Please design the lower half of a hose-line filter housing, 2,000 a year. Heights are below its top rim, where the upper half's flange lands.

- Upper half: 48.1 spigot to 3.1; an O-ring needs a 48.2 bore from there to 5. Two opposite lugs, 7.7 wide, 1.8 deep, reach 50.6 diameter, with 1.1 root radii.
- Filter stack: 47.2 screen, underside at 6, under a 47 membrane; below the screen a loose slotted grid, 42.6 x 1.
- Clamping nut: M53 x 1.5, reaching down to 6.
- Outlet: M12 x 1 hose fitting on the axis. Its 17 mm hexagon starts at 19.5 and points down; its round nose seals on a 90° cone, on a 9.7 circle, at 9.35.

It sees 20 bar, a 3.65 kN pull at the nut, 134 °C steam and 180 °C dry heat. A wet hand holds it while the nut is turned. Limits: 230 g, 65 across, 30 high.

Steam, dry heat and washing point to 316, turned from bar and electropolished. Seat, bore and nut thread are cut in one chucking, so the stack, seal and nut share an axis.

The seat is 47.5 across, with a 43 recess that holds the grid flush. Six gutters, 3 wide and 0.8 deep, run under the grid to a 7.5 outlet. The bore opens to 49 at the rim to lead the O-ring in. Two milled notches, 8 wide and 2 deep, take the lugs. Behind the M53 thread the body drops to 50, which gives the threading tool its run-out.

At 20 bar the wall between bore and thread root, about 1.5 thick, sees 2 × 48.2 / (2 × 1.5) = 32 MPa.

For the hand I add a knurled skirt, 53 across. It is hollow, 48 inside and 9.5 deep, because left solid it would add about 125 g and pass the mass limit. The fitting's hexagon sits inside it, with room for a socket.

The model, in CadQuery:

```python
"""Base, outlet down. z runs up from the lower face of the skirt; the top rim, the brief's datum, is at z = BASE_L."""

from math import ceil, cos, pi, radians, sin, tan
import cadquery as cq

EDGE = 0.2  # break on edges that mate
CORNER = 0.4  # radius in turned corners
PLAY = 0.1  # on the diameter of what slides in a sealed bore
KNURL_DEPTH = 0.3
OPEN_D = 40.7  # 13 cm2 of filter area
DRAIN_T = 1
PORT_D, PORT_PITCH, PORT_THREAD, PORT_RELIEF_D, PORT_DEPTH, FLOW_D = 12, 1, 8.2, 12.2, 9.5, 7.5
PORT_CORE = PORT_D - PORT_PITCH
NOTCH_W = 8
NOTCH_L = 2
KEY_ROUND = 1.1
KEY_SPAN = 60
SKIRT_D, SKIRT_L, SKIRT_CHAMFER = 53, 10.5, 0.5
SKIRT_BORE, SKIRT_DEPTH, SKIRT_BEVEL, OUTLET_Z = 48, 9.5, 2, 6.5
SKIRT_KNURL = dict(d=SKIRT_D, z0=0, z1=SKIRT_L, starts=150, helix=30)
WAIST_D, WAIST_TOP = 50, 19
THREAD_D = 53
THREAD_CHAMFER = 1
BASE_L = 26
SEAT_D, SEAT_Z, SEAT_L, RECESS_D = 47.5, 20, 0.6, 43  # filter 47 seat
BORE_D, LEAD_W = 48.2, 0.4  # the O-ring's bore, and its lead-in over the depth of the notches
GUTTER_W, GUTTER_DEPTH, GUTTER_COUNT = 3, 0.8, 6  # they drain every slot of the underdrain to the outlet
FLOOR_Z = SEAT_Z - DRAIN_T
SPIGOT_D = BORE_D - PLAY


def outline(*corners):
    """Half section of a turned piece, from corners (diameter, z)."""
    return cq.Workplane("XZ").polyline([(d / 2, z) for d, z in corners]).close()


def port(face, hexagon):
    """Corners of an M12 x 1 port, from its mouth inward. The nipple's round nose seals on the cone, metal to metal."""
    way = 1 if face > hexagon else -1
    steps = [(PORT_D, PORT_THREAD), (PORT_RELIEF_D, PORT_THREAD), (PORT_RELIEF_D, PORT_DEPTH),
             (PORT_CORE, PORT_DEPTH), (FLOW_D, PORT_DEPTH + (PORT_CORE - FLOW_D) / 2)]
    return [(PORT_D + 2 * EDGE, face), (PORT_D, face + way * EDGE)] + [(d, hexagon + way * depth) for d, depth in steps]


def key(width, length):
    """The spigot's circle with two arms along x, rounded at their roots: the shape of the lugs or of their notches."""
    arms = cq.Workplane("XY").box(KEY_SPAN, width, length, centered=(True, True, False))
    return (
        cq.Workplane("XY")
        .circle(SPIGOT_D / 2)
        .extrude(length)
        .union(arms)
        .edges("|Z")
        .filter(lambda e: abs(e.Center().x) < SPIGOT_D / 2)
        .fillet(KEY_ROUND)
    )


def knurl(d, z0, z1, starts, helix):
    """What a diamond knurl takes from a band: a sleeve lined with the flanks of its pyramids."""
    rise = pi * d / starts / tan(radians(helix)) / 2
    rows = ceil((z1 - z0) / rise) + 2

    def node(i, j):  # points and roots alternate as on a chessboard
        r = d / 2 - (KNURL_DEPTH if (i + j) % 2 else 0.01)
        return r * cos(pi * i / starts), r * sin(pi * i / starts), z0 + (j - 1) * rise

    def polygon(nodes):
        return cq.Wire.makePolygon(nodes, close=True)

    flanks = [cq.Face.makeFromWires(polygon([node(n, j), node(n + i, j), node(n, j + k)]))
              for j in range(rows + 1) for n in range(j % 2, 2 * starts, 2)
              for i in (-1, 1) for k in (-1, 1) if 0 <= j + k <= rows]
    ends = [cq.Face.makeFromWires(cq.Wire.makeCircle(d, cq.Vector(0, 0, node(0, j)[2]), cq.Vector(0, 0, 1)),
                                  [polygon([node(i, j) for i in range(2 * starts)])])
            for j in (0, rows)]
    outside = (
        cq.Workplane("XY", origin=(0, 0, node(0, 0)[2]))
        .circle(d)
        .extrude(rows * rise)
        .faces("%CYLINDER")
        .val()
    )
    return cq.Workplane(obj=cq.Solid.makeSolid(cq.Shell.makeShell(flanks + ends + [outside])))


knurled = True

base = outline(
    (SKIRT_BORE - 2 * SKIRT_BEVEL, SKIRT_DEPTH), (SKIRT_BORE, SKIRT_DEPTH - SKIRT_BEVEL),
    (SKIRT_BORE, EDGE), (SKIRT_BORE + 2 * EDGE, 0),
    (SKIRT_D - 2 * SKIRT_CHAMFER, 0), (SKIRT_D, SKIRT_CHAMFER),
    (SKIRT_D, SKIRT_L - SKIRT_CHAMFER), (SKIRT_D - 2 * SKIRT_CHAMFER, SKIRT_L),
    (WAIST_D, SKIRT_L), (WAIST_D, WAIST_TOP), (THREAD_D, WAIST_TOP + (THREAD_D - WAIST_D) / 2),
    (THREAD_D, BASE_L - THREAD_CHAMFER), (THREAD_D - 2 * THREAD_CHAMFER, BASE_L),
    (BORE_D + 2 * LEAD_W, BASE_L), (BORE_D, BASE_L - NOTCH_L), (BORE_D, SEAT_Z + SEAT_L + (BORE_D - SEAT_D) / 2),
    (SEAT_D, SEAT_Z + SEAT_L), (SEAT_D, SEAT_Z), (RECESS_D, SEAT_Z), (RECESS_D, FLOOR_Z),
    (FLOW_D + 2 * EDGE, FLOOR_Z), (FLOW_D, FLOOR_Z - EDGE),
    *port(SKIRT_DEPTH, OUTLET_Z)[::-1],
).revolve(360, (0, 0, 0), (0, 1, 0))

# the corner between skirt and waist
reach = WAIST_D / 2 + CORNER
base = base.edges(
    cq.selectors.BoxSelector((-reach, -reach, SKIRT_L - CORNER), (reach, reach, SKIRT_L + CORNER), boundingbox=True)
).fillet(CORNER)

base = base.cut(key(NOTCH_W, NOTCH_L).translate((0, 0, BASE_L - NOTCH_L)))

for i in range(GUTTER_COUNT // 2):
    gutter = (
        cq.Workplane("XY", origin=(0, 0, FLOOR_Z))
        .slot2D(OPEN_D, GUTTER_W, i * 360 / GUTTER_COUNT)
        .extrude(-GUTTER_DEPTH)
    )
    base = base.cut(gutter)

if knurled:
    base = base.cut(knurl(**SKIRT_KNURL))

result = base
```
